- Outer half of a toy robot's left shin; with an inner half it encloses the lower leg and carries the foot's pivot.
- Datum: the front ankle pin's axis and the parting between the halves. Sizes run outwards, up, and to the rear.
- The pin is 5 mm thick and ends 39 mm out. A second pin, 26 mm behind it, ends as far out; it moves 2.4 mm up and down with the foot, and holds a link that runs up inside the leg, to 2.5 mm out. The foot's side wall stands 33.1 mm out; its top reaches 15.5 mm up and tilts 5.3 degrees each way.
- The thigh enters from above, down to 102 mm. Its outer face is 11 mm out, and it spans 11 mm in front of the pin to 33 mm behind.
- A mock tyre, 52.8 mm across, sits 29 mm behind and 59.2 mm above the pin, with its foot 21 mm out.
- Flat front, 23 mm before the pin, for trim.
- Load at the pin: 43 N across it, 50 N along it.
- Glossy; 100,000 a year.

This is a deep shell with openings for foot and thigh, drawn from the mould in one direction. ABS gives the gloss and takes cement for tyre and trim. Walls are 2 mm, with 1 mm radii in the main inside corners. The openings' edges lean 3 degrees, where the steel of both mould halves meets.

The ankle pin turns in a boss that stands 2 mm in from the opening's side, 0.4 mm from the foot, and so takes the push along the pin. Behind its lead-in cone the bore guides the pin over about 4 mm: 43 / (5 x 4) = 2 N/mm2.

The tyre's recess has a radius of 26.65 mm, 0.25 mm more than the tyre, and its own wall of 1.8 mm. This wall closes the shell behind the tyre. Four bosses take tapping screws from the inner side, so no heads show outside. Their roots have 0.5 mm fillets.

Thick roots would show as sink marks in the gloss. The pilot holes' core pins can be no longer than 21 mm, so three of the bosses meet the inner half's posts far out, at 8.8, 18.6 and 18.6 mm from the parting, and their holes end 1.4 mm from the outside. If they met at 6, 10 and 14 mm, the holes would end 2 to 8 mm short of the wall and leave solid roots nearly 6 mm thick. The ankle's bore runs on to 41 mm, 2 mm past the pin, and leaves the wall's 2 mm; if it ended close behind the pin, at 39.2 mm, it would leave 3.8 mm.

What stays round the pilot holes is a ring of (5.6 - 1.8) / 2 = 1.9 mm, and round the bore one of (9.6 - 5.1) / 2 = 2.2 mm. Rings about as thick as the wall can still leave a faint mark, which the packing pressure has to keep down.

The inner half's designer is asked to make the three posts 2.8, 8.6 and 4.6 mm longer, so that they meet these bosses.

CAD program (CadQuery, mm):

```python
"""Shin outer, drawn where it stands in the robot: x runs outwards, y to the rear, z up from the ground.
The front ankle pin's axis lies at y = -14, z = 36, and the parting at x = 40."""

import math
import cadquery as cq

WALL, DRAFT = 2.0, 1.5  # of all shells
RIB_DRAFT = 0.6
COVE = 1.0
ROOT = 0.5
SHARP = 40  # facets that turn by more than this meet in a rounded corner inside
SHUT_OFF = 3  # draft of the openings at whose edges the cavity shuts on the core
PLAY, CLOSE_PLAY, PIN_DRAFT = 0.15, 0.1, 0.55  # between mouldings that nest; in the bearings of gears and legs
SCREW = 2.6
PILOT, PILOT_DEEPEST = 0.8, 21  # pilot hole as a share of the screw, and the longest core pin
PILOT_SUNK = 0.6  # the pilot holes end so far inside the wall, against sink marks
GROOVE, GROOVE_DEEP = 0.9, 0.5  # panel lines
HIP_Y = -14
HIP_Z = 192
LEG_LONG = 156
ANKLE_Z = HIP_Z - LEG_LONG
FAR = 70  # beyond every shell, seen from its parting


def tan(degrees):
    return math.tan(math.radians(degrees))


def box(u0, u1, v0, v1):
    return [(u0, v0), (u1, v0), (u1, v1), (u0, v1)]


# The shell is drawn lying on its parting: u to the rear, v up, w outwards.
THIGH_X, THIGH_OUT = 35, 16
SHIN_X, SHIN_FRONT = 40, -37
SHIN = [(SHIN_FRONT, 51), (SHIN_FRONT, 156), (-24, 157), (18, 148), (27, 136), (37, 70), (37, 48)]
SHIN_ROWS = [(52, 41, 35), (73, 41, 35), (96, 39, 31.5), (132, 31, 26), (147, 25.5, 17), (155, 22, -14)]  # z, depth, y of the back
SHIN_CROWN = [point for z, deep, back in SHIN_ROWS for front in [SHIN_FRONT + 0.06 * (deep - 8)]
              for point in ((front, z, deep - 8), (front + 10, z, deep), (back - 6, z, deep), (back, z, deep - 5))]
CALF = (15, 95.2)
CALF_R = 26.5
CALF_SEAT = 21
CALF_WALL = 1.8
CALF_FACETS = (0, 70), (-14, 85), (-5, 118)  # a place on each facet that the recess's wall stands on
FENDER, FENDER_DEEP = box(-30, CALF[0] + 8, 60, 140), 43  # the part of a ring round the calf's tyre that is kept
FENDER_CROWN = [(y, z, deep) for z in (61, 139) for y, deep in ((-29, FENDER_DEEP + 1), (CALF[0] - 8, FENDER_DEEP + 1), (CALF[0] + 7, 34))]
CALF_RAM = ((CALF[0] + CALF_R - 5.5, 82), (CALF[0] + CALF_R - 7.5, 128))
CALF_RAM_RIBS = range(24, 37, 4)
CALF_PANEL = [(29.6, 123), (27.7, 136.2), (23, 142.5), (21, 141), (25, 134), (26.5, 123)]
BAR, BAR_R, BAR_DEEP = (37, 65), 5, 38
CHEEK = [(-20, 60), (-20, 34), (-9, 22), (20, 23), (30, 33), (30, 60)]
CHEEK_DEEP, FOOT_GAP_DEEP = 43, 35.5
KNEE_GAP, FOOT_GAP = box(-26, 19, 141, 165), box(-34.5, 45, 15, 56.4)  # the shin's openings for thigh and foot
CHEEK_CAP, CHEEK_RIVETS = (4, 36), [(-13, 36), (22, 34), (-13, 46), (23, 45)]
SHIN_LINES, SHIN_LINE_LONG = [(-26, z) for z in (94, 75)], 16  # middles and length
SHIN_SCREWS = [(-21.5, 131, 8.8), (-21.5, 66, 18.6), (27, 64, 18.6), (27, 100, 0)]  # the bosses start so far out that their pilot holes reach the wall
ANKLE_PIN = 5
ANKLE_BOSS = 2
LEAD_IN = 0.9  # at the mouth of the ankle pin's bore


def sides(outline):
    """Each side's outward normal and distance from the origin."""
    edges = list(zip(outline, [*outline[1:], outline[0]]))
    way = math.copysign(1, sum(a[0] * b[1] - b[0] * a[1] for a, b in edges))
    normals = [(way * (b[1] - a[1]) / math.dist(a, b), way * (a[0] - b[0]) / math.dist(a, b)) for a, b in edges]
    return [(*n, n[0] * a[0] + n[1] * a[1]) for n, a in zip(normals, outline)]


def inset(outline, by):
    lines = sides(outline)
    return [(p[0] - by * (a[0] + b[0]) / (k := 1 + a[0] * b[0] + a[1] * b[1]), p[1] - by * (a[1] + b[1]) / k) for p, a, b in zip(outline, [lines[-1], *lines], lines)]


def sewn(polygons):
    faces = [cq.Face.makeFromWires(cq.Wire.makePolygon([cq.Vector(*p) for p in polygon], close=True)) for polygon in polygons]
    return cq.Workplane(obj=cq.Solid.makeSolid(cq.Shell.makeShell(faces)))


def pad(outline, w0, w1, draft=DRAFT):
    """An outline extruded from w0 to w1; it narrows on the way by the draft."""
    low = [(*p, w0) for p in outline]
    high = [(*p, w1) for p in inset(outline, abs(w1 - w0) * tan(draft))]
    return sewn([low, high, *([low[k - 1], low[k], high[k], high[k - 1]] for k in range(len(low)))])


def peg(u, v, d, w0, w1, draft=RIB_DRAFT, tip=None):
    """A round boss or hole, d across at w0; it narrows toward w1 by the draft, or to the tip's diameter."""
    long = abs(w1 - w0)
    tip = d - 2 * long * tan(draft) if tip is None else tip
    return cq.Workplane(obj=cq.Solid.makeCone(d / 2, tip / 2, long, cq.Vector(u, v, w0), cq.Vector(0, 0, w1 - w0)))


def turned(plane, profile, arc=360.0):
    """A profile of (radius, place along the axis[, fillet]) revolved about the plane's y axis."""
    sketch = cq.Sketch().polygon([p[:2] for p in (*profile, profile[0])])
    for r, along, *corner in profile:
        if corner:
            sketch = sketch.vertices(cq.selectors.NearestToPointSelector((r, along, 0))).fillet(corner[0]).reset()
    return cq.Workplane(plane).placeSketch(sketch).revolve(arc, (0, 0, 0), (0, 1, 0))


def upright(u, v, profile, w=0):
    """A revolve about the pull."""
    return turned(cq.Plane(cq.Vector(u, v, w), cq.Vector(1, 0, 0), cq.Vector(0, -1, 0)), profile)


def lying(a, b, profile):
    """Half a revolve that lies on the parting, along the line from a toward b."""
    return turned(cq.Plane(cq.Vector(*a, 0), cq.Vector(a[1] - b[1], b[0] - a[0], 0), cq.Vector(0, 0, -1)), profile, 180.0)


def rod(r, a0, a1, edge=0.0, wall=0.0):
    """The profile of a lying cylinder with rounded rims; its ends are slightly coned, for draft."""
    r, a0, a1, corner = r - wall, a0 + wall, a1 - wall, (edge - wall,) * (edge - wall > 0.2)
    return [(0, a0), (r, a0 + r * tan(2 * DRAFT), *corner), (r, a1 - r * tan(2 * DRAFT), *corner), (0, a1)]


def bead(a, b, s, r, thick):
    """A rounded rib round a lying cylinder."""
    return lying(a, b, [(r - 3, s - thick / 2 - 0.2), (r, s - thick / 2, 0.4 * thick), (r, s + thick / 2, 0.4 * thick), (r - 3, s + thick / 2 + 0.2)])


def knob(u, v, r, high, edge, wall=0.0, cove=0.0):
    """A drafted round boss from the parting up, with a rounded rim."""
    return upright(u, v, [(0, 0), (r - wall, 0), (r - wall - high * tan(DRAFT), high - wall, max(edge - wall, cove, 0.4)), (0, high - wall)])


def hull_planes(points):
    found = {}
    triples = ((a, b, c) for i, a in enumerate(points) for j, b in enumerate(points[i + 1:], i + 1) for c in points[j + 1:])
    for a, b, c in triples:
        p, q = [b[k] - a[k] for k in range(3)], [c[k] - a[k] for k in range(3)]
        n = [p[k - 2] * q[k - 1] - p[k - 1] * q[k - 2] for k in range(3)]
        if (size := math.hypot(*n)) > 1e-6:
            for way in (size, -size):
                x, y, z = (k / way for k in n)
                d = x * a[0] + y * a[1] + z * a[2]
                if all(x * s[0] + y * s[1] + z * s[2] < d + 1e-6 for s in points):
                    found.setdefault((round(x, 4), round(y, 4), round(z, 4)), (x, y, z, d))
    return list(found.values())


def facet_planes(outline, crown):
    """The facets over a convex outline on the parting, through the crown's points (u, v, w), with draft all round."""
    lean, stand = math.sin(math.radians(DRAFT)), math.cos(math.radians(DRAFT))
    planes = [p for p in hull_planes([(*p, 0) for p in outline] + list(crown)) if p[2] > lean + 0.01]
    return planes + [(x * stand, y * stand, lean, d * stand) for x, y, d in sides(outline)]


def corner_strip(edge, a, b, r):
    """What a radius takes off a straight edge between faces with the normals a and b; it runs on past the edge's ends."""
    half, long, way = a.getAngle(b) / 2, edge.Length() + 20, a.cross(b).normalized()
    c, s = math.cos(half), math.sin(half)
    start = edge.Center() - (a + b).normalized() * (r / c) - way * (long / 2)
    return (
        cq.Workplane(cq.Plane(start, a + b, way))
        .moveTo(r * c, r * s)
        .threePointArc((r, 0), (r * c, -r * s))
        .lineTo((r + 1) * c, -(r + 1) * s)
        .lineTo((r + 1) / c, 0)
        .lineTo((r + 1) * c, (r + 1) * s)
        .close()
        .extrude(long)
    )


def rounded(room, r):
    """A convex faceted room with its sharp corners rounded, but for those on the parting."""
    walls = [(face, face.normalAt()) for face in room.faces("not <Z").vals()]
    for k, (face, a) in enumerate(walls):
        for other, b in walls[:k]:
            if math.degrees(a.getAngle(b)) > SHARP:
                for edge in face.Edges():
                    if edge.Length() > 6 * r and any(edge.isSame(e) for e in other.Edges()):
                        room = room.cut(corner_strip(edge, a, b, r))
    return room


def facets(planes, wall=0.0, cove=0.0):
    """A faceted body on the parting.
    With a wall: the room inside it, whose corners are rounded by the cove."""
    planes = [(*p[:3], p[3] - wall) for p in planes] + [(0, 0, -1, 0)]
    polygons = []
    for plane in planes:
        normal = cq.Vector(*plane[:3])
        across = normal.cross(cq.Vector(1, 0, 0)).normalized()
        up = normal.cross(across)
        polygon = [(normal * plane[3] + across * u + up * v).toTuple() for u, v in box(-999, 999, -999, 999)]
        for other in (p for p in planes if p is not plane):
            over = [sum(n * k for n, k in zip(other, p)) - other[3] for p in polygon]
            kept = []
            for k, p in enumerate(polygon):
                if over[k - 1] * over[k] < 0:
                    kept.append(tuple(s + (t - s) * over[k - 1] / (over[k - 1] - over[k]) for s, t in zip(polygon[k - 1], p)))
                kept += [p] * (over[k] <= 0)
            polygon = [p for k, p in enumerate(kept) if math.dist(p, kept[k - 1]) > 1e-6]
        polygons += [polygon] * (len(polygon) > 2)
    return rounded(sewn(polygons), cove) if cove else sewn(polygons)


def level(outline, w):
    return [(*p, w) for p in outline]


def on(planes, u, v, wall):
    """The height over (u, v) of the room inside the wall, and the normal of the facet there."""
    return min(((d - wall - x * u - y * v) / z, (x, y, z)) for x, y, z, d in planes)


SHIN_FACETS = facet_planes(SHIN, SHIN_CROWN)
CHEEK_FACETS = facet_planes(CHEEK, level(inset(CHEEK, 2.5), CHEEK_DEEP) + level(CHEEK, CHEEK_DEEP - 3))


def shin_form(wall=0.0, cove=0.0):
    drum = CALF_SEAT - CALF_WALL + wall if cove else CALF_SEAT + 4
    return (
        facets(SHIN_FACETS, wall, cove)
        .union(knob(*CALF, CALF_R, drum, 2, wall, cove))
        .union(facets(CHEEK_FACETS, wall, cove))
        .union(knob(BAR[0] - wall, BAR[1], BAR_R, BAR_DEEP - 3 * wall, 1, wall))
        .union(lying(*CALF_RAM, rod(9.5, 0, math.dist(*CALF_RAM), 8, wall)))
    )


def calf_recess(grow=0.0):
    r, floor = CALF_R + PLAY + grow, CALF_SEAT - grow
    return upright(*CALF, [(0, floor), (r, floor, COVE + grow), (r + (FAR - floor) * tan(RIB_DRAFT), FAR), (0, FAR)])


def calf_cove(y, z):
    """Rounds the corner in which the recess's wall meets the inside of the facet over (y, z)."""
    sunk = 0.05  # its flanks run out inside the two walls
    height, normal = on(SHIN_FACETS, y, z, WALL - sunk)
    normal = cq.Vector(*normal)
    facet = cq.Plane(cq.Vector(y, z, height), normal.cross(cq.Vector(1, 0, 0)).normalized(), normal)
    ring = (
        cq.Workplane(origin=(*CALF, CALF_SEAT + 2))
        .circle(CALF_R + CALF_WALL + 2 * COVE)
        .circle(CALF_R - 1)
        .extrude(FAR)
        .intersect(facets(SHIN_FACETS, WALL / 2))
    )
    return (
        cq.Workplane(facet)
        .rect(4 * FAR, 4 * FAR)
        .extrude(FAR)
        .union(calf_recess(CALF_WALL - sunk))
        .edges("not %LINE")
        .edges(">Z")
        .fillet(COVE)
        .intersect(ring)
    )


def shin_skin():
    skin = shin_form().union(knob(*BAR, BAR_R + 0.8, 17.5, 0.6))
    for s in CALF_RAM_RIBS:
        skin = skin.union(bead(*CALF_RAM, s, 10.1, 2))
    skin = skin.union(pad(CALF_PANEL, 0, 16))
    skin = skin.union(upright(*CHEEK_CAP, [(0, -1), (9.5, -1), (9, 1), (6.5, 1), (6, 0.3), (3.5, 0.3), (3, 1.4), (0, 1.4)], CHEEK_DEEP))

    # Dummy rivet heads
    d, high = 2.4, 1
    for u, v in CHEEK_RIVETS:
        skin = skin.union(upright(u, v, [(0, -1), (d / 2 + 0.1, -1), (d / 2, high, min(0.8 * high, 0.4 * d)), (0, high)], CHEEK_DEEP))

    # Panel lines, which follow the shell's faces
    lines = cq.Workplane().pushPoints(SHIN_LINES).rect(SHIN_LINE_LONG, GROOVE).extrude(FAR)
    skin = skin.cut(lines.cut(facets(SHIN_FACETS, GROOVE_DEEP)))

    fender = upright(*CALF, [(0, 0), (CALF_R + 4.4, 0), (CALF_R + 3.8, FENDER_DEEP - 8), (CALF_R + 1.9, FENDER_DEEP), (0, FENDER_DEEP)])
    return skin.union(fender.intersect(facets(facet_planes(FENDER, FENDER_CROWN))))


def make_shin_outer():
    skin = shin_skin()
    limit = shin_form(WALL / 2)  # bosses end inside the wall of the shell that they stand on
    bore_end = CHEEK_DEEP - WALL  # past the pin's end, so that no more than the wall is left there
    mouth = FOOT_GAP_DEEP - ANKLE_BOSS

    shell = (
        skin.cut(shin_form(WALL, COVE))
        .cut(peg(BAR[0] - 0.8, BAR[1], 3.8, 0, BAR_DEEP - WALL))
        .cut(pad(KNEE_GAP, 0, THIGH_X + THIGH_OUT - SHIN_X + PLAY, SHUT_OFF))
        .cut(pad(FOOT_GAP, 0, FOOT_GAP_DEEP, SHUT_OFF))
        .union(peg(HIP_Y, ANKLE_Z, ANKLE_PIN + 4.4, mouth, FAR, -RIB_DRAFT).intersect(limit))
        .cut(peg(HIP_Y, ANKLE_Z, ANKLE_PIN + CLOSE_PLAY, bore_end, mouth, -PIN_DRAFT))
        .cut(peg(HIP_Y, ANKLE_Z, ANKLE_PIN + 2 * LEAD_IN, mouth, mouth + LEAD_IN + 0.5, tip=ANKLE_PIN - 1))
        .union(calf_recess(CALF_WALL).intersect(skin))
    )

    # Screw bosses, each with a fillet round its root
    for u, v, w in SHIN_SCREWS:
        reach = SCREW + 0.6
        root = cq.selectors.BoxSelector((u - reach, v - reach, w + 1), (u + reach, v + reach, FAR), boundingbox=True)
        shell = shell.union(peg(u, v, 2 * SCREW, w, FAR, -RIB_DRAFT).intersect(limit))
        shell = shell.edges("not %LINE").edges(root).fillet(ROOT)

    for place in CALF_FACETS:
        shell = shell.union(calf_cove(*place))
    shell = shell.cut(calf_recess())

    # Pilot holes
    for u, v, w in SHIN_SCREWS[:3]:
        end = min(on(SHIN_FACETS, u, v, WALL)[0] + PILOT_SUNK, w + PILOT_DEEPEST)
        shell = shell.cut(peg(u, v, PILOT * SCREW + 0.1, w - 1, end, 0.5))
    shell = shell.cut(peg(*SHIN_SCREWS[3][:2], PILOT * SCREW + 0.1, -1, CALF_SEAT - CALF_WALL, 0.5))

    return cq.Workplane(obj=shell.val().moved(cq.Location(cq.Plane.named("YZ", (SHIN_X, 0, 0)))))


result = make_shin_outer()
```
